A hand telescope is held by its body, often on cold, wet mornings. This part is the surface that the hand grips.

- The body is a plain cylinder, 59.5 mm in diameter and 229 mm long, measured from its front end. The first and last 18 mm are brass; the rest is mahogany.
- A brass rim of 63 mm diameter closes each end. The grip must fill the length between the rims and stay below them, so that its edges do not catch.
- Three flush screw heads, 14 mm from each end, must be hidden.
- The surface must not feel like bare metal, and must stand salt air and spray.
- It must not turn or creep under the hand.
- 200 a year, with no moulds.

The body curves in one direction only, so a flat sheet can wrap it without stretching or a mould. I choose leather 1 mm thick, cut flat and glued over brass, wood and screw heads alike.

The thickness follows from the rims. Over the leather the body measures 59.5 + 2 = 61.5 mm, which leaves the 63 mm rims 0.75 mm proud all round. They shield the cut edges.

The strip is 229 mm wide, the full length between the rims. Its length is the circumference at mid-thickness, π × 60.5 = 190.1 mm, less 0.2 mm. The ends therefore meet in a butt seam with a hairline gap, where an overlap would make a ridge under the fingers. The seam goes underneath.

The part in CadQuery (millimetres):

```python
"""Leather cover."""

from math import degrees, pi
import cadquery as cq

RING_AT = 150
FLANGE_AT = 384
RING_W = 3.5
BAND_AT = RING_AT + RING_W
BARREL_D = 59.5
LEATHER_T = 1
BAND_W = 1.5
LEATHER_GAP = 0.2
BARREL_AT = BAND_AT + BAND_W
BARREL_L = FLANGE_AT - BARREL_AT
inside_d = BARREL_D
thickness = LEATHER_T
width = BARREL_L
length = pi * (BARREL_D + LEATHER_T) - LEATHER_GAP

result = (
    cq.Workplane("XZ")
    .moveTo(inside_d / 2, 0)
    .rect(thickness, width, centered=False)
    .revolve(degrees(2 * length / (inside_d + thickness)), (0, 0, 0), (0, 1, 0))
)
```
